- Keeps rain off the root of a rocking wiper lever, where the spindle passes through it.
- Datum: spindle axis, z = 0 on the lever's lower face as it sits in the car, z up, x along the lever.
- Lever: 4.5 mm thick, 26 mm wide round the spindle and about 22 mm wide near its outer end. A ball joint at x = 71 needs the space beyond x = 55.
- On the lever's upper face the spindle's upset square, 14.6 mm across, stands 0.8 mm proud.
- Spindle above the lever: 12.4 mm round up to z = 22.5, then necked to 10.5 mm.
- Below the lever is the pivot housing, 22 mm round from z = -3.3 down. At one of the two pivots its arm reaches under the parked lever's edge, from z = -13 down.
- The arm's drive head sits above, with an 18 mm recess whose floor is at z = 28.
- It turns with the lever and carries no load but water and its own weight.
- Salt, and -30 to 80 C.
- Needed: 400,000 a year.

With no load to carry, this is a cheap moulding: polypropylene, 2 mm walls (1.5 mm in the sleeve), and no fasteners. It takes an impact copolymer, as plain polypropylene turns brittle near 0 C.

It is a cap that drops over the lever, with 0.1 to 0.2 mm of room at the sides, so it turns with the lever. A dome clears the upset square and runs up into a 15.5 mm sleeve round the spindle. The sleeve ends at z = 28, on the floor of the drive head's recess, so the cap is trapped between lever and head. Its end sits inside the recess, where rain doesn't fall straight onto the joint.

The cap stops at x = 44, well short of the ball joint. A lip 5.5 mm high across that end turns water off to the sides before it reaches the bare lever. A flap hangs down along one side. On that side the cap's corner is cut away beyond x = 39.5 and leaves 2 mm of the lever's edge bare, so some of the lip's water can drip on it there, 40 mm from the spindle. The walls are drafted so that the part leaves its mould.

The part in CadQuery (millimetres):

```python
"""Shield, drawn upside down: z = 0 is the lever's lower face in the car, but z points down, so the lever fills z = -4.5 to 0."""

import cadquery as cq
from math import acos, atan2, cos, hypot, radians, sin, tan

DRAFT = 1.5
SERRATIONS = 29
SERRATION_MODULE = 0.4
SHANK_D = SERRATION_MODULE * (SERRATIONS + 2)
LEVER_T = 4.5
LEVER = [(0, 0, 13), (76, -8, 3), (70, 0, 12), (76, 8, 3)]
SHIELD_WALL, SHIELD_L, SHIELD_SLEEVE_D, FLAP_X, FLAP_TOP = 2, 44, 15.5, (2, 39), (-19, 10)
HEAD_TOP = -26
HEAD_RECESS = 2


def lean(height, angle=DRAFT):
    return abs(height) * tan(radians(angle))


def belt(circles, grow=0, z=0):
    """The taut line round circles (x, y, r), anticlockwise; a negative r is a hollow corner."""
    wheels = [(x, y, r + grow) for x, y, r in circles]
    runs = []
    for (ax, ay, ra), (bx, by, rb) in zip(wheels, wheels[1:] + wheels[:1]):
        out = atan2(by - ay, bx - ax) - acos((ra - rb) / hypot(bx - ax, by - ay))
        runs.append(
            (
                (ax + ra * cos(out), ay + ra * sin(out)),
                (bx + rb * cos(out), by + rb * sin(out)),
            )
        )
    line = cq.Workplane("XY", origin=(0, 0, z)).moveTo(*runs[0][0])
    for (_, q), (start, _) in zip(runs, runs[1:] + runs[:1]):
        line = line.lineTo(*q).tangentArcPoint(start, relative=False)
    return line.close().val()


def corners(x0, x1, y0, y1, r):
    return [(x0 + r, y0 + r, r), (x1 - r, y0 + r, r), (x1 - r, y1 - r, r), (x0 + r, y1 - r, r)]


def drafted(circles, widest, end, angle=DRAFT, grow=0):
    """A body on that outline, which narrows by its draft from the level `widest` toward its end."""
    wires = [belt(circles, grow - lean(z - widest, angle), z) for z in sorted((widest, end))]
    return cq.Workplane(obj=cq.Solid.makeLoft(wires, True))


def turned(points, radius):
    """A profile of (radius, z), revolved; its second widest corner is rounded."""
    profile = cq.Sketch().polygon(points + points[:1]).vertices(">>X[-2]").fillet(radius)
    return cq.Workplane("XZ").placeSketch(profile).revolve(360, (0, 0, 0), (0, 1, 0))


floor, hub, sleeve, end = -LEVER_T - SHIELD_WALL, LEVER[0][2] + 1, SHIELD_SLEEVE_D / 2, HEAD_TOP - HEAD_RECESS
(y, z), w = FLAP_TOP, SHIELD_WALL

flap = (
    cq.Workplane("YZ", origin=(FLAP_X[0] - 5, 0, 0))
    .polyline([(-11, -1), (-15.3, -1), (-15.4, 2), (y, z), (y + w, z + 0.3), (-13.4, 2), (-11, 2)])
    .close()
    .extrude(FLAP_X[1] - FLAP_X[0] + 10)
    .intersect(drafted(corners(*FLAP_X, -60, 0, 1), -2, FLAP_TOP[1] + 1))
)

sleeve_body = turned(
    [(0, floor), (hub, floor), (hub - 0.3, floor - 7), (sleeve + 0.3, floor - 7.5), (sleeve, end), (0, end)],
    4,
)
sleeve_bore = turned(
    [
        (0, -LEVER_T),
        (hub - w, -LEVER_T),
        (hub - w - 0.3, floor - 5),
        (SHANK_D / 2 + 0.3, floor - 5.5),
        (SHANK_D / 2 + 0.1, end),
        (0, end),
    ],
    2,
)

shield = (
    drafted(LEVER, 0, floor, grow=w + 0.3)
    .union(flap)
    .cut(drafted(LEVER, 3, -LEVER_T, grow=0.3))
    .cut(drafted(corners(FLAP_X[1] + 0.5, SHIELD_L + 9, -30, -10, 1), floor - 1, 1))
    .cut(drafted(corners(SHIELD_L, SHIELD_L + 60, -30, 30, 1), floor - 1, 1))
    .union(drafted(corners(SHIELD_L - 3.4, SHIELD_L - 0.4, -9, 13.3, 1), floor, floor - 5.5, angle=9))  # drip lip
    .union(sleeve_body)
    .cut(sleeve_bore)
)

result = shield
```
